Design the left-hand post that holds up one end of a sloping bar from which twelve bamboo instruments hang. Datum: the top of the base frame, where the post stands on a 20 mm wide rail.

- An M5 screw comes up through the rail on the post's axis and reaches 13 mm into it.
- A bracket against the rear face has an M5 hole 30 mm up.
- The bar, 20 mm thick, lies against the rear face. Its M5 x 30 screw, with a 1 mm washer, sits 351 mm up. This height must not slip, as it sets the whole row.

The post carries about 10 N of weight, and about 10 N fore and aft as the instruments shake. It is in full view, indoors. We build ten a year.

Everything fastens to the foot or the rear face, which suits 20 x 20 mm T-slot profile in 6063-T6. I saw it to 395 mm, so it stands 44 mm past the bar's screw. The core is tapped M5 at the foot, 15 mm deep for the 13 mm of screw.

Bracket and bar use slot nuts, but a nut in a slot holds its height only by friction. I therefore drill a 5.5 mm hole from the rear into the core, 351 mm up. The bar's screw reaches 30 - 21 = 9 mm past the face and the slot is 6 mm deep, so 3 mm of its tip sits in the hole and locks the height.

Bending is slight: 10 N at 351 mm, on about 7,300 mm⁴, moves the post 0.3 mm if its foot is rigid. The surface is powder-coated white.

CAD program (CadQuery, mm):

```python
"""Left upright. It lies along X, with its foot at -X and its rear face at +Z; the origin is at mid-length, 197.5 mm up from the foot."""

import math
import cadquery as cq

PROFILE, PROFILE_R, PROFILE_CORE = 20, 1.5, 4.2
SLOT_W, SLOT_LIP, SLOT_INNER, SLOT_DEPTH, SLOT_FLOOR = 6.2, 1.8, 11, 6, 6  # inside the slot
END_TAP = 15  # M5 in the core
M5_CLEAR = 5.5
DRILL_CONE = math.tan(math.radians(90 - 118 / 2))  # height of a drill's point over its radius
HALF = PROFILE / 2
WIDTH = 840
FOOT_H, POST_L = 15, 85  # the base frame's feet and corner posts
SIDE_X = WIDTH / 2 - HALF
LOW_Z = FOOT_H + HALF
TOP_Z = LOW_Z + POST_L + PROFILE
FRAME_TOP = TOP_Z + HALF
LEFT_UPRIGHT_L = 395
BAR_Z = 426
BAR_SLOPE = 9


def bar_z(x):
    return BAR_Z - x * math.tan(math.radians(BAR_SLOPE))


def slot_outline():
    """One T-slot, open toward +y."""
    floor, lip = HALF - SLOT_DEPTH, HALF - SLOT_LIP
    right = [(SLOT_FLOOR / 2, floor), (SLOT_INNER / 2, floor + (SLOT_INNER - SLOT_FLOOR) / 2), (SLOT_INNER / 2, lip), (SLOT_W / 2, lip), (SLOT_W / 2, HALF)]
    return right + [(-u, v) for u, v in reversed(right)]


def bar_seat(side, length):
    """Along an upright, the hole that takes the tip of the crossbar's screw and so sets the bar's height."""
    return bar_z(side * SIDE_X) - FRAME_TOP - length / 2


length = LEFT_UPRIGHT_L
spotted = bar_seat(-1, length)

rail = (
    cq.Workplane("XY")
    .box(length, PROFILE, PROFILE)
    .edges("|X")
    .fillet(PROFILE_R)
    .faces(">X")
    .workplane(origin=(0, 0, 0))
    .hole(PROFILE_CORE)
    .faces("<X")
    .workplane(origin=(0, 0, 0))
    .hole(5, END_TAP)
)

slot = cq.Workplane("YZ").polyline(slot_outline()).close().extrude(length / 2, both=True)
for angle in (0, 90, 180, 270):
    rail = rail.cut(slot.rotate((0, 0, 0), (1, 0, 0), angle))

spot = (
    cq.Workplane("XZ", origin=(spotted, 0, 0))
    .polyline([(0, -M5_CLEAR / 2 * DRILL_CONE), (M5_CLEAR / 2, 0), (M5_CLEAR / 2, HALF), (0, HALF)])
    .close()
    .revolve(360, (0, 0, 0), (0, 1, 0))
)

result = rail.cut(spot)
```
